The work area of a pH robot needs a clear upright wall at its front and sides, which together with a flat roof, whose underside is 304 mm above the deck, swings up and back on hinges at the roof's rear edge; 60 are made a year. With x from the middle and y from the base's front, the wall stands on a deck 330 wide whose front corners are cut by 38 mm at 45 degrees, and ends at columns whose front is at y 152; inside, a head sweeps x -128 to 130 behind y 88, a plate holder reaches y 17, and a bar on the deck has a corner at (127, 31). When open, its raised edge may be pushed with 10 N, and the shut hood must rest on the deck at the front in spite of the hinges' tolerance.

Staff watch the electrode through this wall, so it is one clear sheet without joints: 4 mm acrylic, laser-cut flat and bent hot over a form. Four bends of 45 degrees, 4 mm inside radius, follow the deck's cut corners.

It is 274 mm wide outside, with a flat front of 224 mm. That leaves 3 mm beside the head at its right end and 5 mm ahead of the plate holder. The bar's corner is the tightest place, about 2 mm from the cut corner, and limits how far that can be cut. The sides end at y 151.5, 0.5 mm before the columns.

From y 43 to the rear the lower edge rises by 1.5 mm, so the front always lands first.

A push of 10 N on the raised edge gives 3 N m at the roof. Over the wall's depth of 140 mm that is a pull of 22 N in the joint with the roof, which is cemented.

CAD program (CadQuery, mm):

```python
"""Hood wall."""

import math

import cadquery as cq

FOOT_H = 27
BAR_T = 5
SKIRT_Z = FOOT_H + BAR_T
SKIRT_H = 53
DECK_T = 6
DECK_UNDER = SKIRT_Z + SKIRT_H
DECK_Z = DECK_UNDER + DECK_T
TOWER_Y = 152
TOWER_Z = 401
HOOD_W, HOOD_Y, HOOD_CUT, HOOD_T, HOOD_R = 274, 8, 25, 4, 4
ROOF_T = 6
HOOD_REAR, HOOD_H = TOWER_Y - 0.5, TOWER_Z - ROOF_T - DECK_Z
HOOD_RELIEF = 1.5  # its lower edge rises toward the rear, so that the front always lands


def faceted(width, cut, front, rear):
    """Plan of base and hood: from the left rear corner round the cut front corners to the right rear."""
    x = width / 2
    return [(-x, rear), (-x, front + cut), (cut - x, front), (x - cut, front), (x, front + cut), (x, rear)]


def block(points, radius):
    """A prism of the hood's height, with all but its rear corners rounded."""
    return (
        cq.Workplane("XY")
        .polyline(points)
        .close()
        .extrude(HOOD_H)
        .edges("|Z and (not >Y)")
        .fillet(radius)
    )


HOOD_LINE = faceted(HOOD_W, HOOD_CUT, HOOD_Y, HOOD_REAR)
INNER_CUT = HOOD_CUT - (2 - math.sqrt(2)) * HOOD_T  # keeps the sheet's thickness across the 45 degree facets
INNER_LINE = faceted(HOOD_W - 2 * HOOD_T, INNER_CUT, HOOD_Y + HOOD_T, HOOD_REAR)

relief = (
    cq.Workplane("YZ")
    .polyline([(HOOD_Y + HOOD_CUT + 10, 0), (HOOD_REAR, 0), (HOOD_REAR, HOOD_RELIEF)])
    .close()
    .extrude(HOOD_W, both=True)
)

wall = block(HOOD_LINE, HOOD_R + HOOD_T).cut(block(INNER_LINE, HOOD_R)).cut(relief)

result = wall
```
